The stem of an upright bicycle carries the handlebar and is set for height in the steerer, whose bore is 25.5 mm. Take as datum the point on the steering axis 48 mm above the steerer's end: the bar's centre lies 86 mm ahead and 15 mm up, the bar is 25.4 mm across where it is gripped, a separate front cap closes on it with two M6 screws 19 mm above and below its centre, and a loose 45-degree wedge 140 mm below the datum is drawn up by an M8 x 180 bolt with a 13 mm head. In a hard stop the rider pushes forward with 600 N, up to 155 mm above the steerer's end when the stem is at its highest; 30,000 are needed a year, for outdoor use, with a mark of least insertion.

Quill, neck and bar seat carry one bending load, so I forge them in one piece from 6061-T6 and have no joint to weld or check. The 30,000 a year pay for the dies.

The quill is turned to 25.4 mm and bored 16 mm, which leaves a 4.7 mm wall. Where it leaves the steerer the stress is 600 x 155 / 1,355 mm³ = 69 MPa, against a yield of 240. Above that it swells through a 30 mm radius into the head, so there is no sharp step at the most loaded place.

The foot is cut at 45 degrees for the wedge. The bolt passes a 9 mm hole, and its head sits in a 14 mm recess.

The neck grows from 28 mm round to 54 x 39 mm at the bar, to make room for two M6 threads 12 mm deep. It ends 1 mm short of the bar's centre, so the cap can pull tight. Ticks 65 mm up the quill mark its least insertion.

CAD program (CadQuery, mm):

```python
"""Stem."""

import math
import cadquery as cq

QUILL_D = 25.4
QUILL_BORE = 16
QUILL_LO = 600
QUILL_STOCK = 28
QUILL_BLEND = -32
QUILL_MARK = 65
MARK = (0.1, 0.8, 5)
STEM_AT, STEM_BOSS, STEM_FLOOR, STEM_SEAT = 740, (32, 38), -20, 14
BAR_REACH = 86
BAR_AT = 755
CLAMP_GAP = 1
CLAMP_BOLTS = 19
STEM_BOLT, FACE_BOLT, FACE_THREAD = (8, 9, 14), (6, 6.6, 10.5), (12, 14)  # thread, hole, recess; depths of thread and core hole
SLEEVE = (25.4, 1.5)

SIDES = (-1, 1)
BAR_RISE = BAR_AT - STEM_AT
BAR_CENTRE = (-BAR_REACH, 0, BAR_RISE)
CLAMP_UP = (BAR_RISE, 0, BAR_REACH)
# Frames at the bar's centre: across the neck, in the bicycle's middle plane, and along the parting
STEM_CLAMP = cq.Plane(origin=BAR_CENTRE, xDir=CLAMP_UP, normal=(-BAR_REACH, 0, BAR_RISE))
CLAMP_MIDDLE = cq.Plane(origin=BAR_CENTRE, xDir=CLAMP_UP, normal=(0, -1, 0))
CLAMP_PARTING = cq.Plane(origin=BAR_CENTRE, xDir=(0, 1, 0), normal=CLAMP_UP)


def turned(profile):
    """A solid of revolution about z from corners (r, z) or (r, z, radius)."""
    face = cq.Sketch().polygon([p[:2] for p in profile + profile[:1]])
    for r, z, radius in (p for p in profile if len(p) == 3):
        face = face.vertices(cq.selectors.NearestToPointSelector((r, z, 0))).fillet(radius).reset()
    return cq.Workplane("XZ").placeSketch(face).revolve(360, (0, 0, 0), (0, 1, 0))


def rod(d, z0, z1):
    return cq.Workplane("XY", origin=(0, 0, z0)).circle(d / 2).extrude(z1 - z0)


def tapped(d, pitch, thread, depth, x, z):
    """A blind tapped hole down from z, at x in the clamp's middle plane."""
    core = (d - pitch) / 2
    points = [(0, 0), (d / 2, 0), (d / 2, -thread), (core, -thread), (core, -depth), (0, -depth - 0.6 * core)]
    return (
        cq.Workplane(CLAMP_MIDDLE)
        .polyline([(x + r, z + h) for r, h in points])
        .close()
        .revolve(360, (x, 0, 0), (x, 1, 0))
    )


def drafted_end(angle=3):
    """The cutter that gives a forging's end draft to both sides of its parting."""
    rise = 30 * math.tan(math.radians(angle))
    return (
        cq.Workplane(CLAMP_PARTING)
        .polyline([
            (-30, -CLAMP_GAP - rise),
            (0, -CLAMP_GAP),
            (30, -CLAMP_GAP - rise),
            (30, 2 - CLAMP_GAP),
            (-30, 2 - CLAMP_GAP),
        ])
        .close()
        .extrude(30, both=True)
    )


def insertion_mark(d, z):
    return (
        cq.Workplane("XY", origin=(0, 0, z + MARK[2] / 2))
        .polarArray(d / 2, 0, 360, 16)
        .box(2 * MARK[0], MARK[1], MARK[2])
    )


STEM_ROWS = [(-80, 28, 28), (-62, 28, 28), (-46, 29, 28), (-31, 35, 30), (-16, 49, 36), (-CLAMP_GAP, 54, 39)]  # along the neck, high, wide
MITRE = QUILL_LO - STEM_AT
QUILL_FOOT = MITRE - QUILL_D / 2 + 1


def stem_forging():
    """Neck, head and quill in one piece."""
    d, high = STEM_BOSS
    rows = [
        cq.Workplane(STEM_CLAMP).workplane(offset=z).ellipse(tall / 2 + 0.01, wide / 2).val()
        for z, tall, wide in STEM_ROWS
    ]
    neck = cq.Workplane(obj=cq.Solid.makeLoft(rows)).cut(drafted_end())
    head = turned([
        (0, QUILL_FOOT - 2),
        (QUILL_STOCK / 2, QUILL_FOOT - 1),
        (QUILL_STOCK / 2, QUILL_BLEND + 5),
        (d / 2, 6 - high / 2),
        (d / 2, high / 2 - 1, 6),
        (0, high / 2 + 1),
    ])
    return neck.union(head)


# What is turned off the quill, with a blend up to the forged skin
quill_skin = turned([
    (0, QUILL_FOOT - 5),
    (QUILL_D, QUILL_FOOT - 5),
    (QUILL_D, QUILL_BLEND + 7),
    (QUILL_STOCK / 2 + 0.5, QUILL_BLEND + 7),
    (QUILL_D / 2, QUILL_BLEND - 4, 30),
    (QUILL_D / 2, QUILL_FOOT),
    (0, QUILL_FOOT),
])
mitre = (
    cq.Workplane(cq.Plane(origin=(0, 0, MITRE), xDir=(0, 1, 0), normal=(1, 0, 1)))
    .rect(60, 60)
    .extrude(-40)
)
quill_bore = turned([
    (0, QUILL_FOOT),
    (QUILL_BORE / 2, QUILL_FOOT),
    (QUILL_BORE / 2, STEM_FLOOR),
    (0, STEM_FLOOR + 0.18 * QUILL_BORE),
])

stem = (
    stem_forging()
    .cut(quill_skin)
    .cut(mitre)
    .cut(insertion_mark(QUILL_D, MITRE + QUILL_MARK))
    .cut(quill_bore)
    .cut(rod(STEM_BOLT[1], STEM_FLOOR, STEM_SEAT))
    .cut(rod(STEM_BOLT[2], STEM_SEAT, STEM_BOSS[1]))
    .cut(cq.Workplane(CLAMP_MIDDLE).circle(SLEEVE[0] / 2).extrude(30, both=True))
)
for side in SIDES:
    stem = stem.cut(tapped(FACE_BOLT[0], 1, *FACE_THREAD, side * CLAMP_BOLTS, -CLAMP_GAP))

result = stem
```
